Rear skin of a satellite's solar panel, a bonded sandwich. Positions are from the panel's middle.

- Core: vented aluminium honeycomb, 540 by 682 by 16 mm, with a matching skin on its far side.
- Two metal blocks in the core, 80 by 60 mm, at (0, ±311). Hinge and latch are fixed to them through this skin, each with four M5 screws 50 by 36 mm apart and two 4 mm dowels at x = ±30.
- Two leads pass in plastic bushes, which sit in 6 mm holes at (100, -328) and (112, 328).
- Four rubber buffers, 20 mm across, press on it with 125 N each near the corners, at (±235, -301) and (±235, 309).
- The 3.9 kg panel sees 8.5 g square to its face, held at top and bottom: by the hinge's pin at y = -379 and the latch's pin at y = 419.
- There is no autoclave. Four panels a year.

Carbon skins can be cured without an autoclave, in an oven under a vacuum bag, but for four panels a year aluminium sheet is simpler, and it bonds well to an aluminium core. I take 5052-H32, 1 mm thick, cut by laser to the core's 540 by 682 mm.

In bending, the two skins work 17 mm apart. At 8.5 g the panel weighs 325 N, of which the latch's pin takes 325 × 379 / 798 = 154 N. The buffers load that pin with another 250 × (78 + 688) / 798 = 240 N. At the inner edge of the latch's block, 138 mm from the pin, that gives 394 × 138 - 250 × 28 = 47,000 N mm. If only the block's 80 mm of width carry it, the skin sees 47,000 / (80 × 1 × 17) = 35 MPa, and 5052-H32 yields at about 190. The buffers press with 125 N / 314 mm² = 0.4 MPa, which the sheet spreads over the core. One sheet weighs 1 kg.

All twelve holes for screws and dowels are 5.5 mm. The dowels are meant to fit the blocks, so the thin sheet only has to clear them. The lead holes are 6 mm.

The inner face is etched, anodised and primed for the glue, and masked while the outside is painted black.

The model, in CadQuery:

```python
"""Back sheet, about the panel's middle. Its outer, painted face lies on z = 0, and the core on z = 1."""

import cadquery as cq

CLEAR = {3: 3.4, 4: 4.5, 5: 5.5, 6: 6.6, 8: 8.5, 10: 11, 12: 13}
PANEL_W = 540
PANEL_H = 682
PANEL_SKIN = 1
INSERT, INSERT_HOLES = (80, 60), (50, 36)
SOLAR_PITCH = 40.5
STRING_CELLS = 16
BUS_STRIP, BUS_LEAD_X, BUS_LEAD_HOLE = (510, 8, 0.5), (100, 112), 6
BUS_Y = (STRING_CELLS * SOLAR_PITCH + BUS_STRIP[1]) / 2
PANEL_DOWEL_X = 30


def corners(length, width, about=(0, 0)):
    return [(about[0] + a * length / 2, about[1] + b * width / 2) for a, b in ((-1, -1), (1, -1), (1, 1), (-1, 1))]


INSERTS_AT = [(0, hand * (PANEL_H - INSERT[1]) / 2) for hand in (-1, 1)]
BUS_LEADS_AT = [(BUS_LEAD_X[0], -BUS_Y), (BUS_LEAD_X[1], BUS_Y)]
PANEL_SCREWS = [corners(*INSERT_HOLES, at) for at in INSERTS_AT]
INSERT_DOWELS = [(-PANEL_DOWEL_X, 0), (PANEL_DOWEL_X, 0)]  # from the middle of each block; the sheet only clears these dowels
PANEL_DOWELS = [[(x, y) for x, _ in INSERT_DOWELS] for _, y in INSERTS_AT]


result = (
    cq.Workplane("XY")
    .box(PANEL_W, PANEL_H, PANEL_SKIN, centered=(True, True, False))
    .faces(">Z")
    .workplane(origin=(0, 0, PANEL_SKIN))
    .pushPoints(BUS_LEADS_AT)
    .hole(BUS_LEAD_HOLE)
    .pushPoints(PANEL_SCREWS[0] + PANEL_SCREWS[1] + PANEL_DOWELS[0] + PANEL_DOWELS[1])
    .hole(CLEAR[5])
)
```
